Each of two 6 kg batteries in a slope mower must be held down and kept from falling backward when the machine climbs 35 degrees. The battery is 77 mm deep and 167 mm high. It stands on the box's floor, 4 mm behind the front wall, with two squeezed foam pads in that gap; another pad, 4 mm thick when squeezed, goes on top. All are 6 mm thick when free. The front wall has a hole for an M6 screw 187 mm above the floor, and the floor has one 96 mm behind the wall. Battery heights and depths vary slightly. The box is closed but can be damp. The yearly need is 1,600.

A block 77 mm deep and 167 mm high tips backward by itself at about 25 degrees, so on a 35-degree climb the strap has to hold it.

A strap fixed only to the floor would hold the top with a 171 mm upright strip in bending. I run it over the battery and screw it at both ends, so the top strip works in tension.

It is one strip of S235, 24 mm wide and 2 mm thick, laser-cut and given three bends. An ear lies on the front wall, the top passes 4 mm above the battery to squeeze the pad, the back leg touches the rear face, and a 26 mm foot rests on the floor.

The ear has a round 6.6 mm hole. The foot has a slot with 3 mm of travel, so the lower end of the back leg can be set to the battery before tightening. The top can't follow, as the ear lies on the wall; there the foam pads take up small differences in the battery's depth and height. Zinc plating resists the damp.

CAD program (FreeCAD, mm):

```python
"""Battery strap. Its ear is screwed to the box's front wall and its foot to the floor, so that the battery can't tip backward.

Drawn about x = 0, at its y and z in the machine, y backward and z up: the front wall's inner face is y = 382, the floor's top z = 218."""

import math

import FreeCAD as App
import Part
from FreeCAD import Vector

CLEAR = {3: 3.4, 4: 4.5, 6: 6.6, 8: 9, 10: 11}  # clearance holes, ISO 273
FRAME_REAR = 380
COVER_SCREW_Z = 405
BOX_T = 2
BOX_FLOOR = 216
BATTERY = (181, 77, 167)
PAD_GAP = 4
BATTERY_Y = FRAME_REAR + BOX_T + PAD_GAP + BATTERY[1] / 2
STRAP_W, STRAP_FOOT, STRAP_EAR = 24, 26, 9  # the ear ends so far above its screw
STRAP_SCREW_Y = BATTERY_Y + BATTERY[1] / 2 + 15


def outline(x, *corners):
    """A face at x, with corners (y, z), or (y, z, radius) where they are rounded."""
    points = [Vector(x, c[0], c[1]) for c in corners]
    arcs, ends = [], []
    for i, corner in enumerate(corners):
        point = points[i]
        if len(corner) == 2:
            arcs.append([])
            ends.append((point, point))
            continue
        radius = corner[2]
        before = (points[i - 1] - point).normalize()
        after = (points[(i + 1) % len(points)] - point).normalize()
        half = before.getAngle(after) / 2
        inward = (before + after).normalize()
        start = point + before * (radius / math.tan(half))
        end = point + after * (radius / math.tan(half))
        middle = point + inward * (radius / math.sin(half) - radius)
        arcs.append([Part.Arc(start, middle, end).toShape()])
        ends.append((start, end))
    edges = []
    for arc, a, b in zip(arcs, ends, ends[1:] + ends[:1]):
        edges += arc + [Part.LineSegment(a[1], b[0]).toShape()]
    return Part.Face(Part.Wire(edges))


BATTERY_TOP = BOX_FLOOR + BOX_T + BATTERY[2]
STRAP_Z = BATTERY_TOP + PAD_GAP

front, back, floor = FRAME_REAR + BOX_T, BATTERY_Y + BATTERY[1] / 2, BOX_FLOOR + BOX_T
top = COVER_SCREW_Z + STRAP_EAR

# the folded sheet: inside radius BOX_T, outside radius 2 * BOX_T
section = outline(
    -STRAP_W / 2,
    (front, top),
    (front, STRAP_Z, 2 * BOX_T),
    (back, STRAP_Z, BOX_T),
    (back, floor, 2 * BOX_T),
    (back + STRAP_FOOT, floor),
    (back + STRAP_FOOT, floor + BOX_T),
    (back + BOX_T, floor + BOX_T, BOX_T),
    (back + BOX_T, STRAP_Z + BOX_T, 2 * BOX_T),
    (front + BOX_T, STRAP_Z + BOX_T, BOX_T),
    (front + BOX_T, top),
)
part = section.extrude(Vector(STRAP_W, 0, 0))

# the slot lets the foot be set to the battery
r = CLEAR[6] / 2
y1, y2 = STRAP_SCREW_Y - 3 / 2, STRAP_SCREW_Y + 3 / 2
z = floor - 1
slot = Part.Wire([
    Part.LineSegment(Vector(r, y1, z), Vector(r, y2, z)).toShape(),
    Part.Arc(Vector(r, y2, z), Vector(0, y2 + r, z), Vector(-r, y2, z)).toShape(),
    Part.LineSegment(Vector(-r, y2, z), Vector(-r, y1, z)).toShape(),
    Part.Arc(Vector(-r, y1, z), Vector(0, y1 - r, z), Vector(r, y1, z)).toShape(),
])
part = part.cut(Part.Face(slot).extrude(Vector(0, 0, BOX_T + 2)))

part = part.cut(Part.makeCylinder(r, BOX_T + 2, Vector(0, front - 1, COVER_SCREW_Z), Vector(0, 1, 0)))

result = part
Part.show(result)
```
